We need the output shaft of a right-angle reducer. A customer's 11 mm shaft with a 4 mm key (DIN 6885, 12.8 mm over the keyway) slides through it from either side and is held over 50 mm, centred on the gear's mid-plane. Take that plane as z = 0.

A bronze gear rim sits on it from z -5 to 7.5, with a 25 mm bore and a keyway for a 4 x 4 x 12 key. The rim goes on from the front with a light press.

Two 20 mm bore bearings carry the shaft: the rear one from z -7.5 to -16.5, the front one from z 7.5 to 15.5. The front bearing must clamp the rim, so it may not touch a shoulder first. Lip seals for 20 mm run at z ±17.7 to ±24.7.

Loads are 12 Nm, 145 N along the axis either way, and 800 N radially at the end of the bore. It turns at 70 rpm in oil.

Stresses are low: 800 N at the bore's end puts 8.8 Nm, or 17 MPa, beside the front bearing. Ductile iron is ample, and it turns and broaches well from continuous-cast bar.

A 28 mm collar at z -5 backs the rim. The rim's seat is 25.02 mm for the light press and ends at z 7.2, so the front bearing lands on the rim 0.3 mm beyond it. From z 3.5 forward the seat drops to 24.95 mm. The rim slides on there and finds the key's straight flanks before the fit grips.

The key seat is 2.5 mm deep and leaves 2.3 mm over the relieved bore.

That bore guides the customer's shaft on two 16 mm lands and opens to 15.4 mm between them. The seal tracks are 0.06 mm under the bearing journals, so the bearings pass without scraping. Journals, tracks and rim seat are ground, with reliefs at the shoulders.

CAD program (OpenSCAD, mm):

```openscad
// Hollow shaft.

$fn = 96;

EDGE = 0.5;
FRONT_BEARING = [20, 42, 8];
FRONT_SEAL = [20, 42, 7];
SEAT_PLAY = 0.3;
TIGHT = 0.01;
UNDER = 0.05;  // seal tracks and the rim's pilot are h11, so that what is pressed on passes them freely
HUB_Z = 7.5;
LEAD_IN = 0.7;
LEAD_IN_ANGLE = 30;
RIM_W = 10;
UNDERCUT = [1.5, 0.2];
// 11 H8 with a DIN 6885 keyway
SHAFT_L = 50;
SHAFT_BORE = 11;
SHAFT_KEY = 4;
SHAFT_OVER = 12.8;
LAND = 16;
SHAFT_RELIEF_D = 15.4;
BORE_CHAMFER = 0.8;
HUB_D = 25;
TRACK_D = FRONT_SEAL[0] - UNDER;
TRACK_Z = 17;
HUB_TIGHT = 0.02;
COLLAR_D = 28;
COLLAR_Z = -7;
RIM_BOSS_Z = HUB_Z;
HUB_END = RIM_BOSS_Z - SEAT_PLAY;  // the seat ends short of the rim, so that the front bearing lands on the rim
KEY = 4;
KEY_L = 12;
KEY_SEAT = 2.5;
PILOT_Z = (KEY_L - KEY) / 2 - EDGE;  // the keyway has found the key's flanks before the fit grips
KEY_SEAT_W = KEY - 0.02;  // P9
MOUTH = LEAD_IN * tan(LEAD_IN_ANGLE);
eps = 0.01;

journal = FRONT_BEARING[0] / 2;
bore = SHAFT_BORE / 2;
end = SHAFT_L / 2;

// Half section of a ring, as (radius, z); a negative width runs towards the rear.
module ring(r0, r1, z, width) {
    polygon([[r0, z], [r1, z], [r1, z + width], [r0, z + width]]);
}

// The hollow shaft's turned outside from rear to front.
function shaft_outline() =
    let (journal = (FRONT_BEARING[0] + TIGHT) / 2,
         seat = (HUB_D + HUB_TIGHT) / 2,
         hub = HUB_D / 2,
         collar = COLLAR_D / 2)
    [
        [journal - MOUTH, -end], [journal, -end + LEAD_IN],
        [journal, -HUB_Z], [hub, -HUB_Z], [hub, COLLAR_Z],
        [collar - EDGE, COLLAR_Z], [collar, COLLAR_Z + EDGE], [collar, -RIM_W / 2],
        [seat, -RIM_W / 2], [seat, HUB_END - LEAD_IN], [seat - MOUTH, HUB_END],
        [journal, HUB_END], [journal, end - LEAD_IN], [journal - MOUTH, end]
    ];

// The bore from front to rear, relieved between its two lands.
function bore_outline() =
    let (relief = SHAFT_RELIEF_D / 2,
         half = [
             [bore + BORE_CHAMFER, end], [bore, end - BORE_CHAMFER],
             [bore, end - LAND], [relief, end - LAND - relief + bore]
         ])
    concat(half, [for (i = [3:-1:0]) [half[i][0], -half[i][1]]]);

module slot(length, width) {
    hull()
        for (way = [-1, 1])
            translate([way * (length - width) / 2, 0])
                circle(d = width);
}

difference() {
    rotate_extrude()
        difference() {
            polygon(concat(shaft_outline(), bore_outline()));
            // grinding reliefs
            for (c = [[journal, HUB_END, 1], [journal, -HUB_Z, -1], [HUB_D / 2, -RIM_W / 2, 1]])
                ring(c[0] - UNDERCUT[1], c[0] + 1, c[1], c[2] * UNDERCUT[0]);
            // seal tracks and pilot
            for (c = [[TRACK_D, TRACK_Z, 1], [TRACK_D, -TRACK_Z, -1], [HUB_D - UNDER, PILOT_Z, 1]])
                ring(c[0] / 2, c[0] / 2 + 1, c[1], c[2] * end);
        }

    // seat for the rim's key, opposite the bore's keyway
    translate([KEY_SEAT - HUB_D / 2, 0, 0])
        rotate([0, -90, 0])
            linear_extrude(KEY + eps)
                slot(KEY_L, KEY_SEAT_W);

    // the bore's keyway
    translate([0, -SHAFT_KEY / 2, -end - eps])
        cube([SHAFT_OVER - bore, SHAFT_KEY, SHAFT_L + 2 * eps]);
}
```
